Close the electronics bay in the back of a child's prosthetic hand; 100 a year. Datum: wrist centre, x toward the little finger, y toward the back, z toward the fingers.
- Seat: flat at y = 4.2, within x -28.8 to 29 and z 3 to 61. The outside continues the hand's surface, about y = 19 near the wrist and 13 near the knuckles.
- Bay: x -25 to 21, z 5 to 55. Boards and leads reach y = 13.4.
- Four M2 bosses at (x, z) = (-14.5, 7.5), (11.5, 7.5), (-12, 57), (3.3, 57), each with a collar 5 mm across and 1.2 high.
- A cord's strain relief at (14, 18.5), axis y = 8.5, heading 45 degrees toward wrist and little finger: a block 7 wide and 2.5 long, then a 4.6 neck, from whose outer end a grip 4.4 high sticks out 8.3 toward the fingers. Hold it against pulls.
- A soft 4 mm wire sleeve at (19.5, 31.8), axis y = 5.85, same heading.
- Metal tongues, 7 wide, reach down to z = 56.8 at x = -20.6 and 59.7 at x = 11.

The outside is given, so the work lies inside and along the edge. At 100 a year I print it in ABS, standing on its flat seat, with the hollow supported.

The wall over the bay is 1.8 mm, which leaves the boards and leads their height. Round the edge I keep a gap of 0.15 mm to the hand. Recesses of 5.3 mm drop over the 5 mm collars and locate the cover before any screw is in. The screw heads sit in 4.3 mm bores, on a seat at y = 10, below the surface.

Both leads lie in slots that are open toward the seat, so they are laid in first and the cover comes down over them. The strain relief's block gets a pocket, 7.1 by 2.7 mm, with 1.9 mm of wall on its outer side, thinning to about 1.2 mm where the pocket's rounded top comes close under the hand's surface; a pull on the cord ends there and not at the plug. The sleeve's slot is 0.7 mm lower than the sleeve and pinches it. Notches clear the metal tongues.

The part in CadQuery (millimetres):

```python
"""Back cover."""

import math
import cadquery as cq

WRIST_D, PALM_STEP = 41, 8
PALM_ROWS = [
    [(-22.5, 4), (-23, -8), (-16, -17), (-6, -20.5), (4, -20), (13.5, -16.5), (19.5, -7), (19.5, 5), (15, 14), (5, 19), (-6, 19), (-16.5, 14)],
    [(-25, 3), (-26, -11), (-19, -21.5), (-8, -24), (2, -21), (12, -21), (20.5, -11), (21, 3), (17, 13), (6, 18), (-6, 18), (-18.5, 13)],
    [(-27.5, 1), (-30, -14), (-23, -27), (-10, -26.5), (1, -18.5), (13, -21.5), (22.5, -14), (23.5, 2), (19, 12), (7, 17), (-7, 17), (-20, 12.5)],
    [(-29.5, -1), (-35, -17), (-26, -29), (-11, -25.5), (1, -16.5), (13, -19.5), (23.5, -15), (25, 1), (20, 12), (7, 16.5), (-8, 16.5), (-21.5, 12)],
    [(-31, -1), (-37, -17), (-28, -25), (-12, -21.5), (0, -15.5), (13, -17.5), (24.5, -15), (26.5, 0), (21, 11), (7, 16), (-9, 16), (-22.5, 11.5)],
    [(-31.5, 0), (-34, -13), (-26, -19), (-13, -17.5), (-1, -15.5), (13, -16.5), (26, -15), (29, -2), (22.5, 10), (7, 15), (-9, 15), (-23, 11)],
    [(-31, 1), (-31, -8), (-25, -14.5), (-14, -15.5), (-2, -15.5), (14, -17), (29, -14.5), (33, -3), (24, 8.5), (7, 13.5), (-9, 13.5), (-23.5, 10)],
    [(-31.5, 3), (-31.5, -6.5), (-26, -14), (-14, -16), (-2, -16), (15, -17), (32, -14.5), (36.5, -3), (25, 7.5), (7, 12.5), (-9, 12.5), (-24, 10.5)],
    [(-32.5, 4), (-32, -6), (-26.5, -13.5), (-14, -16), (-2, -16.5), (16, -16.5), (34, -14.5), (38, -2), (25, 7), (8, 12), (-9, 12), (-24, 11)],
    [(-33, 4), (-32.5, -6), (-26.5, -13.5), (-14, -16), (-2, -16.5), (16, -16.5), (35, -14.5), (39, -2), (25, 7), (8, 12), (-9, 12), (-24, 11)],
    [(-33, 4), (-32.5, -6), (-26.5, -13.5), (-14, -16), (-2, -16.5), (16, -16.5), (35, -14.5), (39, -2), (25, 7), (8, 12), (-9, 12), (-24, 11)],
]
KNUCKLE_Y = 1
FINGERS = {"index": (-22, 70, -6, 3), "middle": (-5, 78, -2, 12), "ring": (12, 73, 4, 10)}
TANG_W = 7
POST_FOOT = -13.3
POST_PLAY = 0.15
BAY_BOTTOM, BAY_TOP = 5, 55
BAY = [(-19.5, BAY_BOTTOM), (15.5, BAY_BOTTOM), (19, 16), (21, 30), (21, 44), (17, 50), (17, BAY_TOP), (-25, BAY_TOP), (-25, 48), (-21, 11)]
COVER_SEAT = 4.2
COVER_WALL = 1.8
COVER_GAP = 0.15
COVER_Z, COVER_STEP = (3, 61), (-16.5, 57.5)
COVER = [(-28.3, 44), (-24.2, 16), (-20.6, COVER_Z[0]), (25, COVER_Z[0]), (25, 38), (29, COVER_Z[1] - 4), (29, COVER_Z[1]), (COVER_STEP[0], COVER_Z[1]), COVER_STEP, (-28.8, COVER_STEP[1])]
COVER_SCREWS, COVER_SCREW_SEAT, BOSS_D = [(-14.5, 7.5), (11.5, 7.5), (-12, 57), (3.3, 57)], 10, 6
COLLAR_D = 5
COLLAR_H = 1.2
BOARD_AT = (-2.3, 34.8)
BOARD_Y = 3
BOARD_TURN = 45
SIGNAL_SOCKET = (10, -13.3)  # on the board
SIGNAL_SLOT_W, SIGNAL_SLOT_H, SIGNAL_MOUTH_Z = 4.6, 4.5, 29.5
CORD_H, ANCHOR_FROM, ANCHOR_L, ANCHOR_W, BULKHEAD_T = 5.5, 23, 2.5, 7, 1.4  # the block on the cord's strain relief, and the cover's pocket for it
RELIEF_GRIP_W = 8.3
RELIEF_W = 4.6
RELIEF_MOUTH = 27.5
CORE_SLOT_W = 3
M2_CLEAR = 2.2
M2_HEAD_BORE = 4.3
FAR = 60  # how far a cut runs out


def polar(r, bearing):
    return r * math.cos(math.radians(bearing)), r * math.sin(math.radians(bearing))


def back_at(y):
    """A workplane across the palm, drawn on in (x, z); a negative extrude runs out of the back of the hand."""
    return cq.Workplane("XZ", origin=(0, y, 0))


KNUCKLES = {name: cq.Location((x, KNUCKLE_Y, z), (0, 1, 0), fan) for name, (x, z, fan, _) in FINGERS.items()}
BOARD = cq.Location((BOARD_AT[0], BOARD_Y, BOARD_AT[1]), (1, 0, 0), -90) * cq.Location((0, 0, 0), (0, 0, 1), BOARD_TURN)


def ring(points):
    return cq.Wire.assembleEdges([cq.Edge.makeSpline(points, periodic=True, parameters=list(range(len(points) + 1)))])


def palm_body(wall=0):
    """The palm without its thumb, or the room inside a wall, lofted through the rows and three levels between each two of them."""
    rows = [[polar(WRIST_D / 2, 165 + 30 * k) for k in range(12)], *PALM_ROWS]
    rows = [[cq.Vector(x, y, k * PALM_STEP) for x, y in row[-2:] + row[:-2]] for k, row in enumerate(rows)]
    rows = [[at + cq.Vector(0, 0, wall).cross((row[(k + 1) % 12] - row[k - 1]).normalized()) for k, at in enumerate(row)] for row in rows]
    for _ in range(2):
        ends = [[a * 2 - b for a, b in zip(rows[0], rows[1])], *rows, [a * 2 - b for a, b in zip(rows[-1], rows[-2])]]
        halves = [[((b + c) * 9 - a - d) * (1 / 16) for a, b, c, d in zip(*ends[k:k + 4])] for k in range(len(rows) - 1)]
        rows = [row for pair in zip(rows, halves) for row in pair] + rows[-1:]
    return cq.Workplane(obj=cq.Solid.makeLoft([ring(row) for row in rows]))


def slab(outline, y0, y1, inset):
    """An outline (x, z) of the palm, drawn out from y0 to y1."""
    return back_at(y0).polyline(outline).close().offset2D(-inset).extrude(y0 - y1)


def arch(start, length, wide):
    """A shape along the cord's axis, in the board's axes: round above the axis, with upright sides down to the board."""
    return (
        cq.Workplane("YZ", origin=(start, 0, 0))
        .moveTo(-wide / 2, 0)
        .lineTo(wide / 2, 0)
        .lineTo(wide / 2, CORD_H)
        .threePointArc((0, CORD_H + wide / 2), (-wide / 2, CORD_H))
        .close()
        .extrude(length)
    )


def lead_ways():
    """The cover's pocket and slots for the cord's strain relief, and its slot for the signal wires."""
    grip = cq.Workplane(origin=(RELIEF_MOUTH, -RELIEF_GRIP_W - 0.2, 0)).box(FAR, RELIEF_GRIP_W + 0.2, CORD_H + ANCHOR_W, centered=False)
    signal = cq.Workplane(origin=(*SIGNAL_SOCKET, 0)).box(FAR, SIGNAL_SLOT_W, SIGNAL_SLOT_H, centered=(False, True, False))
    mouth = cq.Workplane(origin=(0, BOARD_Y, SIGNAL_MOUTH_Z)).box(FAR, SIGNAL_SLOT_H, SIGNAL_SLOT_W + 1, centered=(False, False, True))
    ways = (
        arch(ANCHOR_FROM - 0.1, ANCHOR_L + 0.2, ANCHOR_W + 0.1)
        .union(arch(ANCHOR_FROM, FAR, RELIEF_W + 0.2))
        .union(arch(ANCHOR_FROM, -2 * BULKHEAD_T, CORE_SLOT_W))
        .union(grip)
        .union(signal)
    )
    return cq.Workplane(obj=ways.val().moved(BOARD)).union(mouth)


# bulkhead round the strain relief
bulkhead = cq.Workplane(origin=(ANCHOR_FROM - BULKHEAD_T, 0, 0)).box(FAR, ANCHOR_W + 2 * BULKHEAD_T, FAR, centered=(False, True, True))
hollow = (
    palm_body(COVER_WALL)
    .intersect(slab(BAY, 0, FAR, inset=0.3))
    .cut(back_at(COVER_SEAT).pushPoints(COVER_SCREWS).circle(BOSS_D / 2 + 0.5).extrude(FAR / 2, both=True))
    .cut(cq.Workplane(obj=bulkhead.val().moved(BOARD)))
)

cover = (
    palm_body()
    .intersect(slab(COVER, COVER_SEAT, FAR, inset=COVER_GAP))
    .cut(hollow)
    .cut(lead_ways())
)
# notches round the posts' tongues
notch = cq.Workplane(origin=(0, 0, POST_FOOT - COVER_GAP)).box(TANG_W + 2 * (POST_PLAY + COVER_GAP), FAR, 10, centered=(True, True, False))
for at in KNUCKLES.values():
    cover = cover.cut(cq.Workplane(obj=notch.val().moved(at)))
cover = (
    cover
    .cut(back_at(COVER_SCREW_SEAT).pushPoints(COVER_SCREWS).circle(M2_CLEAR / 2).extrude(10))
    .cut(back_at(COVER_SCREW_SEAT).pushPoints(COVER_SCREWS).circle(M2_HEAD_BORE / 2).extrude(-15))
    .cut(back_at(COVER_SEAT).pushPoints(COVER_SCREWS).circle(COLLAR_D / 2 + COVER_GAP).extrude(-COLLAR_H - COVER_GAP))
)

result = cover
```
